This piece closes the front and both sides of the housing of a benchtop sampler, 200 a year, in a laboratory with acid drips. From the middle of its front face at deck level (x right, y back, z up), it stands on a steel deck with M4 screws from below at x = −200, 0 and 200, y = 11, and a bead of polyurethane sealant along its foot keeps out what runs over the deck; a rear panel at y = 137 takes M4 screws at x = ±264.5, z = 26 and 161; a 550 mm wide lid rests on it at z = 184, with an apron 500 mm wide that hangs to z = 144.5; and an earth stud of 4 mm goes at x = 264.5, z = 80, behind. An arm passes through the front anywhere within x = ±250.5, and two 10 mm wide bosses under it, at z = 129.3, must land on the wall after dropping 0.8 mm, with up to 345 N together, while a rinse station needs a 12.7 mm hole at (−243.5, 31), an M3 thread at (−236, 44) and a 3.2 mm hole at (−234, 113).

One piece of 1.5 mm steel, laser cut and folded, makes the front and both cheeks, so there are no corner joints to leak or line up. The front's edge lies at z = 128.5, which gives the bosses their 0.8 mm. They bear on about 8 mm of flat each, so 345 / (2 × 8 × 1.5) is about 14 MPa.

Above that edge the front is open over 503 mm and the lid's apron fills the upper part, leaving a slot 16 mm high. Narrow posts remain at the sides and stop 1.7 mm under the lid's rim; the lid rests on the cheeks.

An 18 mm flange turns inward along the foot, and another at the back of each cheek. They stiffen the sheet and carry pressed-in M4 nuts, since 1.5 mm of sheet holds only two turns of an M4 thread. Reliefs 1.5 mm wide separate the foot's bend from the corners. They are open to 3.75 mm above the deck, so the sealant must fill them too. Powder coating protects it from drips, with the earth stud's spot masked.

The part in build123d (millimetres):

```python
"""Wall."""

import math
from build123d import *

WAYS = {"+X": (1, 0, 0), "-X": (-1, 0, 0), "+Y": (0, 1, 0), "-Y": (0, -1, 0), "+Z": (0, 0, 1), "-Z": (0, 0, -1)}


def point(way, height, centre):
    a, b = centre[:2]
    return {"X": (height, a, b), "Y": (a, height, b), "Z": (a, b, height)}[way[-1]]


def rect(a0, a1, b0, b1, r=0):
    return [(a0, b0, r), (a1, b0, r), (a1, b1, r), (a0, b1, r)]


def grid(across, along):
    return [(a, b) for a in across for b in along]


def both(a, middle=0):
    return (middle - a, middle + a)


def mirrored(half):
    """The whole of an outline whose right half is given from the bottom up."""
    return [*half, *[(-c[0], *c[1:]) for c in reversed(half)]]


WIDTH = 550
HOUSING_DEPTH = 140
HOUSING_H = 200
HALF = WIDTH / 2
SHEET, BEND_R = 1.5, 1.5
FOLD = SHEET + BEND_R  # outside radius of a bend
RELIEF = 1.5
CLINCH_HOLE = {3: 4.2, 4: 5.4}
SLOT_HALF = 251.5
SLOT_BOTTOM = 128.5
LID_RIM = 16
LID_GAP = 1.7
WALL_TOP = HOUSING_H - LID_RIM
LEAD_BUSH_AT, LEAD_BUSH_HOLE = (-243.5, 31), 12.7
RINSE_SCREW_AT, RINSE_HOLE_AT = (-236, 44), (-234, 113)
FLANGE, FLANGE_HOLE = 18, 11  # width of the flanges at foot and back; distance of the foot's holes from the front face
FLANGE_HALF, FOOT_RELIEF_H = 256, FOLD + RELIEF / 2
FLANGE_SCREWS_X = (-200, 0, 200)
PANEL_Y = HOUSING_DEPTH - SHEET  # outer face of the rear panel
BASE_BACK = PANEL_Y - SHEET  # inner face of the rear panel, where the wall ends
WALL_FEET = grid(FLANGE_SCREWS_X, (FLANGE_HOLE,))
RETURN_X = HALF - 10.5  # middle of the flanges at the back of the cheeks
PANEL_SCREWS = grid(both(RETURN_X), (26, 161))
WALL_EARTH_AT = (RETURN_X, 80)
EARTH_STUD = 4
SKETCH_PLANE = {"X": Plane.YZ, "Y": Plane.XZ, "Z": Plane.XY}
UP = (Align.CENTER, Align.CENTER, Align.MIN)


def facing(at, way, x=None):
    """A place at a point, with its z along way."""
    z = Vector(WAYS[way] if isinstance(way, str) else way)
    return Location(Plane(at, x_dir=WAYS[x] if x else (0, 0, 1) if abs(z.X) > 1e-6 else (1, 0, 0), z_dir=z))


def outline(corners):
    """A face through the corners, each rounded to its radius."""
    turns = []
    for before, corner, after in zip(corners[-1:] + corners[:-1], corners, corners[1:] + corners[:1]):
        at, r = Vector(corner[:2]), corner[2] if len(corner) > 2 else 0
        back, on = (Vector(before[:2]) - at).normalized(), (Vector(after[:2]) - at).normalized()
        half = math.radians(back.get_angle(on)) / 2
        turns.append((at + back * (r / math.tan(half)), at + (back + on).normalized() * (r / math.sin(half) - r), at + on * (r / math.tan(half))))
    with BuildSketch() as sketch:
        with BuildLine():
            for (start, middle, end), following in zip(turns, turns[1:] + turns[:1]):
                if (end - start).length > 1e-6:
                    ThreePointArc(start, middle, end)
                if (following[0] - end).length > 1e-6:
                    Line(end, following[0])
        make_face()
    return sketch.face()


def laid(axis, height, face):
    return Pos(point(axis, height, (0, 0))) * (SKETCH_PLANE[axis] * face)


def slab(axis, low, high, corners, mode=Mode.ADD):
    extrude(laid(axis, low, outline(corners)), amount=high - low, dir=WAYS["+" + axis], mode=mode)


def pierce(axis, low, high, d, centres):
    with Locations(*[facing(point(axis, low, centre), "+" + axis) for centre in centres]):
        Cylinder(d / 2, high - low, align=UP, mode=Mode.SUBTRACT)


def bend(axis, span, centre, side, r=BEND_R, t=SHEET):
    """A square bend in sheet about a line along axis through centre; side is the quadrant that it fills."""
    (a, b), (p, q) = centre, side
    slab(axis, *span, [(a + p * r, b), (a + p * (r + t), b), (a + p * (r + t), b + q * (r + t), r + t), (a, b + q * (r + t)), (a, b + q * r), (a + p * r, b + q * r, r)])


flat, back, cheek = HALF - FOLD, BASE_BACK, WALL_TOP - LID_GAP
with BuildPart() as part:
    slab("Y", 0, SHEET, mirrored([(FLANGE_HALF, FOLD), (FLANGE_HALF, FOOT_RELIEF_H, 0.7), (FLANGE_HALF + RELIEF, FOOT_RELIEF_H, 0.7), (FLANGE_HALF + RELIEF, 0), (flat, 0),
                                  (flat, cheek), (SLOT_HALF, cheek, 2), (SLOT_HALF, SLOT_BOTTOM, 2)]))
    bend("X", both(FLANGE_HALF), (FOLD, FOLD), (-1, -1))
    slab("Z", 0, SHEET, mirrored([(FLANGE_HALF, FOLD), (FLANGE_HALF, FLANGE, 2)]))
    for s in (-1, 1):
        bend("Z", (0, cheek), (s * flat, FOLD), (s, -1))
        slab("X", *sorted((s * (HALF - SHEET), s * HALF)), [(FOLD, 0), (back - FOLD, 0), (back - FOLD, WALL_TOP), (FOLD + 4, WALL_TOP), (FOLD + 2, cheek), (FOLD, cheek)])
        bend("Z", (0, WALL_TOP), (s * flat, back - FOLD), (s, 1))
        slab("Y", back - SHEET, back, rect(*sorted((s * flat, s * (HALF - FLANGE))), 0, WALL_TOP))
    pierce("Z", 0, SHEET, CLINCH_HOLE[4], WALL_FEET)
    pierce("Y", back - SHEET, back, CLINCH_HOLE[4], PANEL_SCREWS)
    pierce("Y", back - SHEET, back, EARTH_STUD, [WALL_EARTH_AT])
    pierce("Y", 0, SHEET, LEAD_BUSH_HOLE, [LEAD_BUSH_AT])
    pierce("Y", 0, SHEET, CLINCH_HOLE[3], [RINSE_SCREW_AT])
    pierce("Y", 0, SHEET, 3.2, [RINSE_HOLE_AT])

result = part.part
```
